The moving half of a leg lock: this piece is drawn up by a rod to press a loose cam sideways, and pushed down 6 mm to free it. Datum: the leg's axis at the lower end of the fixed guide, heights upwards.

The guide is a flat, 6 mm behind the axis and almost 32 mm tall. The piece slides on it and must not turn. Around everything is a tube of 22.0 mm bore, which it mustn't touch. The cam's lower slope stands at 17° to the axis. It passes 4.4 mm behind the axis at a height of 37 mm and runs forward to the cam's lower end, at 15 mm.

The rod is 5 mm with an M5 thread, jammed by a nut below the datum, and pulls with 37 N. A cam spring, 9 mm across, needs a seat 8 mm up. The slope must never stick. 4,500 a year, in damp.

To never stick, a 17° slope needs low friction, so the piece is 6061-T6, hard anodised and sealed with PTFE. It starts as a turned round of 21.7 mm, which stays 0.15 mm clear of the tube all round.

A flat milled 6 mm behind the axis rides on the guide and stops the piece from turning. The slope starts 10 mm up and leans back at 17° to match the cam. I end it at 27 mm, where it is still over 4 mm thick on either side of the spring's pocket, instead of running it out to a feather edge. That leaves about 12 mm of its length facing the cam.

The spring sits in a 9.5 mm pocket whose floor is 8 mm up. Those 8 mm also carry the M5 thread for the rod. The round's ends have 0.7 mm chamfers.

CAD program (CadQuery, mm):

```python
"""Counter ramp."""

from math import radians, tan
import cadquery as cq

end_chamfer = 0.7
spring_bore = 9.5
outer_d = 25
tube_wall = 1.5
slide_play = 0.3
outer_bore = outer_d - 2 * tube_wall
rod_d = 5
ramp_angle, wedge_gap, wedge_r, tail_x = 17, 5, 1, -6
ramp_land = 12
counter_len, counter_base, counter_floor = 27, 10, 8
cam_len = 44
cam_ridge = -5
cam_throw = 0.6
ramp_d = outer_bore - slide_play
wedge_len = cam_len / 2 + wedge_gap
wedge_root = cam_ridge + cam_throw + wedge_len * tan(radians(ramp_angle))
slope_len = (wedge_root - tail_x) / tan(radians(ramp_angle))
ramp_len = ramp_land + 2 * wedge_len + counter_base


def lean(length, angle=0.5):
    """How far a face at that angle falls back."""
    return length * tan(radians(angle))


def scarf(root):
    """What is cut from the round to leave a slope that starts at z = root and leans back up to the piece's end."""
    top, end = (wedge_root, root), root + ramp_len
    return (
        cq.Workplane("XZ")
        .polyline([top, (wedge_root + ramp_d, root + lean(ramp_d, ramp_angle)), (ramp_d, end), (tail_x, end), (tail_x, root + slope_len)])
        .close()
        .extrude(ramp_d, both=True)
        .edges(cq.selectors.NearestToPointSelector((wedge_root, 0, root)))
        .fillet(wedge_r)
    )


tail_side = (
    cq.Workplane("XY", origin=(tail_x, 0, 0))
    .box(2 * ramp_d, 2 * ramp_d, counter_len, centered=(False, True, False))
)

result = (
    cq.Workplane("XY")
    .circle(ramp_d / 2)
    .extrude(counter_len)
    .edges("%CIRCLE")
    .chamfer(end_chamfer)
    .faces(">Z")
    .workplane(origin=(0, 0, counter_len))
    .cboreHole(rod_d, spring_bore, counter_len - counter_floor)
    .intersect(tail_side)
    .cut(scarf(counter_base))
)
```
